Design the contact that brings a lead's voltage to a soft film electrode. The film is glued under a clear plastic frame, 1.5 mm thick with a 4.5 mm border. Take the border's outer edge as x = 0 and its underside as z = 0.

The electrode's tail is 4 mm wide, starts 1 mm inside the edge and lies 0.1 mm below the underside. The contact must touch it there, yet no clip may hang on the film, which is 0.04 mm thick. In two places of five the film is stuck on after the contact, with its tail facing up to it. Up to two crocodile clips with jaws 15 mm long and 4.5 mm wide bite on the contact outside the frame, where the leads arrive 35° above the sheet. Current is 0.3 mA at 4.3 kV, in a dry room. The workshop has no metal sheet under 0.3 mm. We use 50 a year.

Current decides nothing here; the clips' weight does. I let the frame carry it by folding one strip round the border. The strip laps 4.5 mm under the edge on to the carbon, turns up with 0.3 mm of play, and hooks 3.45 mm in over the top, where it can be stuck down. From there it doubles back outwards.

A lap parallel to the border lies just at the carbon's height and doesn't press on it, so a small error in folding leaves a gap that sparks at 4.3 kV. I therefore bend the lap 3° further towards the border, which sets its free end 0.24 mm higher. The strip is drawn free, with that end 0.14 mm above the border's underside, and is sprung open to go on. Where the film is already on, the lap is set on the tail; on a bare border it grips the plastic, and the film is then stuck up against it.

Four millimetres past the edge it bends up by 35° into a 24 mm pad, longer than the jaws. At 12 mm wide it takes two clips and covers the tail with 4 mm to spare on each side.

Half-hard aluminium 0.3 mm thick, the thinnest sheet to be had, folds to an inner radius of 0.3 mm at the border and 1 mm at the pad. It is laser cut and folded. The end corners are rounded to 2 mm, since sharp points at 4.3 kV invite discharge and could tear the film.

The part in build123d (millimetres):

```python
"""Foil."""

import math
from build123d import *

SHEET = 1.5
TAPE_T, STRETCH = 1, 5  # the tape is stretched so many times each way
FILM = TAPE_T / STRETCH ** 2
CARBON = 0.06  # rubbed-on carbon black with the clear silicone that is brushed over it, drawn as one layer
FOIL, FOIL_W = 0.3, 12
FOIL_CORNER = 2
FOIL_LAP, FOIL_HOOK = 4.5, 3.3  # under the border and on top of it
FOIL_PLAY, FOIL_HEM = 0.3, 1.25  # between foil and the border's edge; height of the fold back on top
FOIL_UNDER, FOIL_FREE = FILM + CARBON, 3  # the free foil's lap starts so far under the border's edge and rises inwards by so many degrees, to press on the tail
FOIL_PAD, FOIL_R = 24, 1  # past the last bend, and that bend's radius
FOILS = {"Foil": (4, 35), "Raised foil": (4, 80), "Tucked foil": (8, -120)}  # leg from the frame's edge to the bend, and the bend's angle
LAP_Z, HOOK_Z = -FOIL_UNDER - FOIL / 2, SHEET + FOIL / 2  # middle of the foil, from the frame's underside
LEG_Z = HOOK_Z + FOIL_HEM


def foil_path(leg, bend):
    """The middle of a foil, from under the border, round its edge, in over its top and out again, and the inner radius of each bend."""
    edge, end = FOIL_PLAY + FOIL / 2, Vector(leg, LEG_Z) + Vector(FOIL_PAD, 0).rotate(Axis.Z, bend)
    rise = math.tan(math.radians(FOIL_FREE))
    return [(-FOIL_LAP, LAP_Z + FOIL_LAP * rise), (edge, LAP_Z - edge * rise), (edge, HOOK_Z), (-FOIL_HOOK, HOOK_Z), (-FOIL_HOOK, LEG_Z), (leg, LEG_Z), (end.X, end.Y)], [FOIL] * 4 + [FOIL_R]


def foil(leg, bend):
    """A strip of aluminium, without sharp corners: x = 0 is the frame's edge, z = 0 its underside."""
    points, radii = foil_path(leg, bend)
    with BuildPart() as strip:
        with BuildSketch(Plane.XZ):
            with BuildLine():
                FilletPolyline(points, radius=[r + FOIL / 2 for r in radii])
            trace(line_width=FOIL)
        extrude(amount=FOIL_W / 2, both=True)
        across = strip.edges().filter_by(lambda edge: edge.length < 1.1 * FOIL)
        fillet([edge for x, z in (points[0], points[-1]) for edge in across.sort_by(lambda e: math.hypot(e.center().X - x, e.center().Z - z))[:2]], FOIL_CORNER)
    return strip.part


result = foil(*FOILS['Foil'])
```
